- Backbone of a small racing quadcopter: joins both sides, battery, camera and boards. 5,000 a year, outdoors, shocks of 10 g.
- Datum: middle plane (x), craft's centre (y, aft), ground (z); mm.
- Side plates: faces at x ±29.2 (y 0, z 42.8), closing aft 5.3°, leaning in 6°. Screws at y -28.8 and 32.5, z 39.8. Slots of 5.6 x 2.3 for the deck's tabs at y -15 and 24, z 43.7.
- Inner plates: 4 mm inside these outer ones, with a notch for the deck and speed controllers from y -36.8 to 34.5, up to z 62.7. Behind the notch their lower edge is at z 45.1, and the deck passes under it.
- Battery tray, 220 g, slides in from the rear: flanges 43 wide, z 40.1 to 42.5, top edges bevelled 0.5, front at y -44.5.
- Its fixed plug: z 38.15, screws at x ±10.25, flange face y -61.6.
- Battery latch: 2.95 trunnions at y 81, z 46.3.
- Camera: 2 mm pins at y -84, z 53; cradle 24 wide.
- Servo: face x 6, screws at y -64 and -39, z 59.5.
- Boards: 30.5 square, underside z 49.
- Four speed controllers, 24 x 12, along the sides, centred at y -18 and 16, z 56.
- Video transmitter at y 44, switches facing down.
- Nose screws: x ±12.5, y -53, z 19.4. Rear panel screws: x ±11.2, y 78.5, z 46. The panel's foot, at z 47.9, shuts the latch's trunnions in.

Nearly everything here mounts at its own height on one level, so I make a 1.8 mm deck with posts, ears and cheeks above and below, in one moulding. PA6-GF30 is stiff and takes thread-forming screws.

The tray hangs on six lips, each 12 mm long. At 10 g it weighs 21.6 N, or 3.6 N a lip. A window in the deck over each lip lets the mould form it without a slide. The lips' rear ends are ramped to lift the flanges on. The skirts stand 43.6 mm apart and close to 43.2 at the front, which lines the connector up before it touches. Two ribs stop the tray.

The side screws enter square to sides that lean two ways, so I drill their pilot holes after moulding. Small tabs of the deck locate the outer plates in height; the screws place them fore and aft. Posts and bosses have coves at their roots, 0.8 mm for most, against cracking at a knock. Openings in the deck pass the supply wires, air, the latch's hook and a finger-tip tool for the video switches.

CAD program (build123d, mm):

```python
"""Chassis. The moulding, with the pilot holes of the side screws drilled square to the sides."""

import math
from build123d import *

DRAFT, LEAST_DRAFT, SHUT_OFF = 1.0, 0.6, 3.5
PILOT, CLEAR, BOSS = 1.75, 2.4, 4.4  # for 2.2 mm thread-forming screws
PIN_SEAT = 1.92
COVE = 0.8
ROOT_COVE = 0.4
SIDE_X, TAPER, LEAN = 35.7, 5.3, 6.0
PLATE = 2
SIDE_SCREWS, SIDE_PILOT_DEPTH = [(-28.5, 40), (33, 40)], 10.5
DECK_TABS, DECK_TAB = (-15, 24), 4
NOSE_SCREW, NOSE_PAD_Z = (12.5, -53), 19.4
DECK_Z, DECK_TOP, DECK_HALF, SKIRT_IN, SKIRT_CLOSE = 42.8, 44.6, 23.4, 21.8, 21.6
LIP_IN, LIP_Z, LIP_TOP, LIP_LENGTH, LIP_PLACES, RAIL_RAMP = 20.2, 37.7, 40.1, 12, (-18, 16, 52), (5, 1.5)
STACK_PITCH = 30.5
POWER_BOARD_Z = 49
STACK_HOLES = [(x * STACK_PITCH / 2, y * STACK_PITCH / 2) for x in (-1, 1) for y in (-1, 1)]
TRAY_FRONT = -44.5
TRAY_FACE = 1.6
XT60, XT60_LENGTHS, XT60_FLANGE, XT60_SCREW_X, XT60_Z = (15.6, 8.1), (15.5, 8), (27, 2.5), 10.25, 38.15
SOCKET_BACK = TRAY_FRONT + TRAY_FACE + 0.1 + XT60_FLANGE[1]
SOCKET_Y = SOCKET_BACK - XT60_LENGTHS[1]
PLUG_Y = SOCKET_Y - 0.3  # the tray stops on the chassis first
PLUG_BACK, PLUG_PILOT_DEPTH = PLUG_Y - XT60_LENGTHS[0], 6
LATCH_AT = (81, 46.3)
LATCH_HALF = 4
PANEL_FOOT = (80.4, 47.9)
PANEL_SCREW = (11.2, 78.5)
PANEL_SCREW_Z = 46
TILT_AT = (-84, 53)
SERVO_AT, SERVO_LUGS, SERVO_FACE, SERVO_POST = (-57, 59.5), (-7, 18), 6, 5.5
CHEEK_IN = 12.2
CHEEK_OUT = 15.8
ESC_V = 56.5
ESC_DEPTH = 6.8
ESC_POSTS, ESC_POST, ESC_POST_TOP = (-27, -8, 7.2, 26.5), 3.8, 61
VTX_Y = 44


def outline(points, radius=0.0):
    """A flat polygon, its corners rounded."""
    points = list(points)
    if sum(a[0] * b[1] - b[0] * a[1] for a, b in zip(points, points[1:] + points[:1])) < 0:
        points.reverse()
    with BuildSketch() as sketch:
        Polygon(*points, align=None)
        if radius:
            fillet(sketch.vertices(), radius)
    return sketch.sketch


def oblong(x0, x1, y0, y1, radius=0.0):
    return outline([(x0, y0), (x1, y0), (x1, y1), (x0, y1)], radius)


def block(x0, x1, y0, y1, z0, z1):
    return Solid.make_box(abs(x1 - x0), abs(y1 - y0), abs(z1 - z0), Plane((min(x0, x1), min(y0, y1), min(z0, z1))))


def peg(at, way, d, length, draft=0.0):
    """A round pin or boss that starts at a point and narrows by its draft."""
    plane = Plane(at, z_dir=way)
    if not draft:
        return Solid.make_cylinder(d / 2, length, plane)
    return Solid.make_cone(d / 2, d / 2 - rise(length, draft), length, plane)


def rise(run, degrees):
    return run * math.tan(math.radians(degrees))


def level(z):
    return Plane.XY.offset(z)


def across(y):
    """The x-z plane at y; it extrudes toward -y."""
    return Plane.XZ.offset(-y)


def side(hand, depth=0.0):
    """The plane of the left (1) or right (-1) side at a depth. x runs aft, y up, and z toward the craft's left."""
    taper, lean = math.tan(math.radians(TAPER)), math.tan(math.radians(LEAN))
    return Plane((hand * SIDE_X, 0, 0), x_dir=(-hand * taper, 1, 0), z_dir=(1, hand * taper, hand * lean)).offset(-hand * depth)


def outward(hand):
    return side(hand).z_dir * hand


def on_side(hand, place, depth):
    return side(hand, depth).from_local_coords(place)


def side_x(y, z, depth):
    """How far from the middle a side's layer lies."""
    return SIDE_X - rise(y, TAPER) - rise(z, LEAN) - depth / side(1).z_dir.X


def beyond_side(hand, depth):
    """All that lies outside the side at a depth."""
    return Solid.extrude((side(hand, depth) * oblong(-150, 150, -50, 150)).face(), outward(hand) * 60)


def lip_windows():
    """The room over each lip, whose walls lean where the mould's halves shut on each other. The lip's rear end is a ramp, which lifts the tray's flange."""
    (run, drop), end = RAIL_RAMP, LIP_LENGTH / 2 + 0.1
    low, top = LIP_TOP - drop, DECK_TOP + 1
    flare = rise(top - low, SHUT_OFF)
    along = outline([(-end, LIP_TOP), (end - run, LIP_TOP), (end, low), (end + flare, top), (-end - flare, top)])
    section = lambda hand: outline([(hand * x, z) for x, z in ((LIP_IN - 0.1, low - 0.1), (SKIRT_IN + 0.1, low - 0.1), (SKIRT_IN + 0.1, top), (LIP_IN - 0.1 - flare, top))])
    return [Solid.extrude((Pos(0, y, 0) * (Plane.YZ * along)).face(), (hand * 30, 0, 0)) & Solid.extrude((across(y + 10) * section(hand)).face(), (0, -20, 0))
            for hand in (1, -1) for y in LIP_PLACES]


def plug_pilot(hand):
    return peg((hand * XT60_SCREW_X, PLUG_BACK + XT60_FLANGE[1], XT60_Z), (0, 1, 0), PILOT, PLUG_PILOT_DEPTH)


def panel_screw_seat(hand):
    return peg((hand * PANEL_SCREW[0], PANEL_SCREW[1], PANEL_SCREW_Z), (0, 0, -1), 4.6, 4, -DRAFT)


def coved(shape, z, radius=COVE):
    """A post, boss or rib that stands on the level z or hangs from it, with a cove all round its root."""
    ground = block(-100, 100, -150, 150, z, z + math.copysign(1, z - shape.center().Z))
    whole = (shape + ground).solid()
    root = whole.faces().filter_by_position(Axis.Z, z - 0.01, z + 0.01).sort_by(SortBy.AREA)[-1].inner_wires().edges()
    return whole.fillet(radius, root) - ground


def drawn_from(z, sketch, height, draft):
    """A post or rib that rises from the level z, or hangs from it if its height is negative."""
    return extrude(level(z) * sketch, height, taper=draft, mode=Mode.PRIVATE).solid()


def moulded_chassis():
    up, down = (0, 0, 1), (0, 0, -1)
    with BuildPart() as part:
        # The left half of the deck, with a wing that bears on the outer plate. The coves of what stands on it end at its rim.
        plan = outline([(0, -68), (17, -68), (DECK_HALF, -56), (DECK_HALF, -36), (40, -34), (40, 35.5), (DECK_HALF - 0.6, 37), (DECK_HALF - 0.6, 62), (16, 80), (14.8, 84.5),
                        (9, 89), (5, 90.3), (0, 90.3)])
        extrude(level(DECK_Z) * plan, DECK_TOP - DECK_Z)
        within_rim = extrude(level(DECK_Z) * plan, 4, both=True, mode=Mode.PRIVATE)
        # Skirt and lips: the rail of the battery tray. It closes in at the front, to line up the XT60 pair.
        rail = outline([(DECK_HALF, -36), (DECK_HALF, 59), (SKIRT_IN, 59), (SKIRT_IN, -24.5), (SKIRT_CLOSE, -27.5), (SKIRT_CLOSE, -36)])
        skirt = drawn_from(DECK_Z, rail, LIP_Z - DECK_Z, LEAST_DRAFT)
        add([skirt, coved(skirt, DECK_Z) & within_rim])
        add(block(SKIRT_IN, DECK_HALF, 36, 59, DECK_Z, DECK_TOP))
        add([block(LIP_IN, SKIRT_IN + 0.5, y - LIP_LENGTH / 2, y + LIP_LENGTH / 2, LIP_Z, LIP_TOP) for y in LIP_PLACES])
        # Ears for the side screws.
        for place in SIDE_SCREWS:
            y = on_side(1, place, PLATE + 2).Y
            add(coved(drawn_from(DECK_Z, oblong(SKIRT_IN + 0.05, 40, y - BOSS / 2, y + BOSS / 2), -6, DRAFT), DECK_Z))
        add(beyond_side(1, PLATE), mode=Mode.SUBTRACT)
        add([block(DECK_HALF, on_side(1, (y, DECK_TOP), 0.1).X, y - DECK_TAB / 2, y + DECK_TAB / 2, DECK_Z, DECK_TOP) for y in DECK_TABS])
        # Posts of the speed controllers, in the inner plate's notch.
        for place in ESC_POSTS:
            y = on_side(1, (place, ESC_V), ESC_DEPTH).Y
            foot = oblong(side_x(y, ESC_POST_TOP, ESC_DEPTH) - 1.6, 32, y - ESC_POST / 2, y + ESC_POST / 2)
            add(coved(drawn_from(DECK_TOP, foot, ESC_POST_TOP - DECK_TOP, LEAST_DRAFT) - beyond_side(1, ESC_DEPTH), DECK_TOP))
        # Cheek that carries the camera.
        y, z = TILT_AT
        profile = [(y - 5, DECK_Z), (y - 5, z + 1), (y - 2, z + 4), (y + 2, z + 4), (-68, 50), (-56, 50), (-56, DECK_Z)]
        cheek = drawn_from(DECK_Z, oblong(CHEEK_IN, CHEEK_OUT, y - 4, -57), 15, DRAFT) & Solid.extrude((Plane.YZ * outline(profile)).face(), (20, 0, 0))
        add([cheek, coved(cheek.split(level(DECK_TOP)), DECK_TOP) & within_rim])
        add(peg((11, y, z), (1, 0, 0), PIN_SEAT, 6), mode=Mode.SUBTRACT)
        # The post that the nose is screwed to. Ahead of it is the boss of the XT60 plug, behind it the rib that stops the tray.
        x, y = NOSE_SCREW
        add(coved(peg((x, y, DECK_Z), down, BOSS + 0.7, DECK_Z - NOSE_PAD_Z, 0.8), DECK_Z))
        boss = oblong(XT60[0] / 2 + 0.15, XT60_SCREW_X + 2.1, PLUG_BACK + XT60_FLANGE[1], y)
        add(coved(drawn_from(DECK_Z, boss, XT60_Z - BOSS / 2 - DECK_Z, LEAST_DRAFT), DECK_Z, ROOT_COVE))
        add(block(0, XT60[0] / 2 + 0.5, -58, -53.5, XT60_Z + XT60[1] / 2, DECK_Z))
        add(coved(drawn_from(DECK_Z, oblong(x - 1, x + 1, y, TRAY_FRONT), -9, LEAST_DRAFT), DECK_Z, ROOT_COVE))
        add([plug_pilot(1), peg((x, y, NOSE_PAD_Z), up, PILOT, 6), peg((x, y, DECK_TOP), down, 2.5, 17, 0.8)], mode=Mode.SUBTRACT)
        # Bed of the latch's trunnion, and boss of the rear panel.
        y, z = LATCH_AT
        extrude(level(DECK_TOP) * oblong(LATCH_HALF + 0.2, 9.3, y - 3.2, y + 3.2), PANEL_FOOT[1] - DECK_TOP, taper=DRAFT)
        add(coved(peg((*PANEL_SCREW, DECK_TOP), up, 6.8, PANEL_FOOT[1] - DECK_TOP, DRAFT), DECK_TOP))
        extrude(level(z - 1.6) * oblong(LATCH_HALF, 7.75, y - 1.6, y + 1.6), 4, taper=-DRAFT, mode=Mode.SUBTRACT)
        add(panel_screw_seat(1), mode=Mode.SUBTRACT)
        add(peg((*PANEL_SCREW, PANEL_SCREW_Z), up, CLEAR, 3), mode=Mode.SUBTRACT)
        # Bosses of the board stack, on the 30.5 mm square.
        for x, y in STACK_HOLES[2:]:
            add(coved(peg((x, y, DECK_TOP), up, BOSS + 0.4, POWER_BOARD_Z - DECK_TOP, DRAFT), DECK_TOP))
            add(peg((x, y, DECK_Z), up, PILOT, 8), mode=Mode.SUBTRACT)
        mirror(about=Plane.YZ)
        add(lip_windows(), mode=Mode.SUBTRACT)
        # Posts of the servo.
        for lug in SERVO_LUGS:
            y = SERVO_AT[0] + lug
            foot = oblong(SERVO_FACE - 0.15, SERVO_FACE + SERVO_POST, y - 2.5, y + 2.5)
            add(coved(drawn_from(DECK_TOP, foot, SERVO_AT[1] + 2.6 - DECK_TOP, LEAST_DRAFT), DECK_TOP) - peg((SERVO_FACE - 1, y, SERVO_AT[1]), (1, 0, 0), PILOT, SERVO_POST + 2))
        # Windows: supply wires, air, video switches, latch hook.
        for window in ((-5.7, 5.7, -70, -60), (-10, 10, -28, 20), (-8, 8, VTX_Y - 6, VTX_Y + 6)):
            extrude(level(DECK_Z) * oblong(*window, 1), DECK_TOP - DECK_Z + COVE, mode=Mode.SUBTRACT)
        extrude(level(DECK_Z) * oblong(-LATCH_HALF - 0.4, LATCH_HALF + 0.4, 73.5, 79.2, 1), DECK_TOP - DECK_Z, mode=Mode.SUBTRACT)
    return part.part


with BuildPart() as part:
    add(moulded_chassis())
    add([peg(on_side(hand, place, 0), -outward(hand), PILOT, SIDE_PILOT_DEPTH) for hand in (1, -1) for place in SIDE_SCREWS], mode=Mode.SUBTRACT)

result = part.part
```
